- Closes the undriven end of a floor robot's brush roller and holds its bearing.
- Datum: the roller core's end face; distances outward along the axis.
- Core: 14 mm bore, narrowing inward by 0.52 degrees a side, with two opposite ribs 1.2 mm wide that stand 1.2 mm into it. The core is about 21.5 mm across outside.
- Bearing 684: 4 x 9 x 4 mm. Its inner ring stands still on a journal whose collar begins at 5 mm. A fixed 12 mm square block begins at 5.6 mm.
- The hood over this end is 41 mm across inside, and its end wall begins at 5.9 mm. Below, the roller cover's floor has a shallow hollow for the cap, 26 mm across.
- Turns at about 1,100 rpm. A jam at this end can load it with 0.22 N m / 19 mm = 12 N.
- Hair and grit creep along the roller toward the bearing.
- 300,000 a year.

Hair winding toward the bearing is the main threat here, so the cap is first a barrier and then a bearing seat. It is moulded in ABS.

- A 25 mm flange stands at least 1.7 mm above the core all round, and hair has to climb over it. It clears the cover's hollow by 0.5 mm but the hood by 8 mm, so the rim closes no gap there: hair that gets over it meets only the 0.9 mm between the cap's outer face and the hood's end wall, then the 0.6 mm between that face and the fixed block. Neither stops a hair, which is about 0.1 mm thick, so the bearing must be bought with shields (684 ZZ, 4 mm wide), and hair must be cleared from this slit when the roller is cleaned.
- The bearing sits in an 8.94 mm seat, 4 mm deep, flush with the cap's outer face at 5 mm. The 0.06 mm press holds it, a taper leads it in, and a shoulder with a 7 mm hole stops it.
- The hub round the seat is 13 mm across. A groove separates it from the flange's rim, so most walls stay near 2 mm and the seat cools evenly.
- The spigot is 13.9 mm across and 7 mm long, with a little room for glue in the tapering bore. Two 1.6 mm slots pass the core's ribs.

The model, in CadQuery:

```python
"""Idle cap."""

import math
import cadquery as cq

WALL = 2
DRAFT = 0.6
CORE_BORE = 14
CAP_D = 25
CAP_W = 5
tan = lambda degrees: math.tan(math.radians(degrees))


def core_keys(play=0):
    """Two ribs in the core's bore, which turn this cap with it; with play, the slots that pass them."""
    inner, outer = CORE_BORE / 2 - 1.2 - 5 * play, CORE_BORE
    middle = (inner + outer) / 2
    return (
        cq.Workplane("XY", origin=(0, 0, -7))
        .pushPoints([(0, middle), (0, -middle)])
        .rect(1.2 + 2 * play, outer - inner)
        .extrude(7, taper=DRAFT)
    )


def cap_flange():
    """An end flange on z = 0, with the slotted spigot that is glued into the core below it."""
    r, spigot = CAP_D / 2, CORE_BORE / 2
    return (
        cq.Workplane("XZ")
        .polyline([
            (0, 0), (spigot - 1.8, 0), (spigot - 1.7, -7), (spigot - 0.5, -7),
            (spigot - 0.11, -6.5), (spigot - 0.05, 0), (r, 0), (r - 0.1, CAP_W - 2),
        ])
        .threePointArc((r - 0.6, CAP_W - 0.6), (r - 1.8, CAP_W))
        .lineTo(r - 2.2, CAP_W)
        .lineTo(r - 2.4, WALL)
        .lineTo(0, WALL)
        .close()
        .revolve(360, (0, 0, 0), (0, 1, 0))
        .cut(core_keys(0.2))
    )


# round boss, 13 across at the tip
post = (
    cq.Workplane("XY", origin=(0, 0, 1))
    .circle(13 / 2 + (CAP_W - 1) * tan(DRAFT))
    .extrude(CAP_W - 1, taper=DRAFT)
)

# bearing 684: a long taper leads in to a straight land
seat_r, seat_floor = 8.94 / 2, CAP_W - 4
seat = (
    cq.Workplane("XZ")
    .polyline([
        (0, CAP_W), (seat_r + 0.25, CAP_W), (seat_r, seat_floor + 2.5),
        (seat_r, seat_floor), (0, seat_floor),
    ])
    .close()
    .revolve(360, (0, 0, 0), (0, 1, 0))
)

# drafted through hole, 7 across at the top
bore = (
    cq.Workplane("XZ")
    .polyline([(0, CAP_W), (7 / 2, CAP_W), (7 / 2 - (CAP_W + 1) * tan(DRAFT), -1), (0, -1)])
    .close()
    .revolve(360, (0, 0, 0), (0, 1, 0))
)

result = cap_flange().union(post).cut(seat).cut(bore)
```
